At the front of a robot's battery bay something has to stop a 13.2 kg battery, padded with foam, from sliding forward when the unladen robot brakes at 4.3 m/s², and to tie the bay's 2 mm steel walls to two posts. Taking the floor under the drive axle as datum, the walls' inner faces are 100 mm either side of the centreline and their tops at 223 mm; the base's top is at 135 mm, and the battery's centre of mass at 214 mm. The posts' rear faces lie 190 mm ahead of the axle, from 45 to 75 mm on either side, and the base has two slots, centred 188.5 mm ahead of the axle, 16.2 mm across by 3.2 mm, 25 mm either side of the centreline. Call-off is 300 a year.

The battery pushes with only 13.2 x 4.3 = 57 N, so strength decides nothing. What matters is height and squareness.

The plate is 88 mm high, from the base to the walls' tops. That puts its edge at 223 mm, 9 mm above the battery's centre of mass, so the pack can't tip over it. It is 200 mm wide and touches both walls. A flat panel welded to walls, base and posts holds the corners square, and with three edges held it needs no flanges.

I use 2 mm S235, the same thickness as the walls, so the welds heat both sides alike. The laser cuts it in one pass, without bends. Two tabs, 16 mm long and 2.5 mm deep, stand in the base's slots. The slots are wider than the sheet, so the plate is pushed forward against the posts before it is welded.

The model, in build123d:

```python
"""Bulkhead, drawn lying flat: x runs across the robot from its centreline to the right, y up from the base's top,
and z rearward from the posts' rear faces. The origin is 135 mm above the floor and 190 mm ahead of the axle."""

from build123d import *

SIDES = (-1, 1)  # left, right
SHEET = 2  # thickness of this plate and of the bay's walls
TAB = 16
TAB_H = 2.5
BASE_Z, BASE_T = 132, 3
FLOOR_Z = BASE_Z + BASE_T
BULKHEAD_TAB_Y = 25
BAY_Y = 102
LEDGE_Z = 227
WALL_TOP = LEDGE_Z - 2 * SHEET
BULKHEAD_W, BULKHEAD_H = 2 * (BAY_Y - SHEET), WALL_TOP - FLOOR_Z
length = BULKHEAD_W
height = BULKHEAD_H
t = SHEET
tabs = [s * BULKHEAD_TAB_Y for s in SIDES]

with BuildPart() as strip:
    with BuildSketch():
        Rectangle(length, height, align=(Align.CENTER, Align.MIN))
        with Locations(*[(x, 0) for x in tabs]):
            Rectangle(TAB, 2 * TAB_H)
    extrude(amount=t)

result = strip.part
```
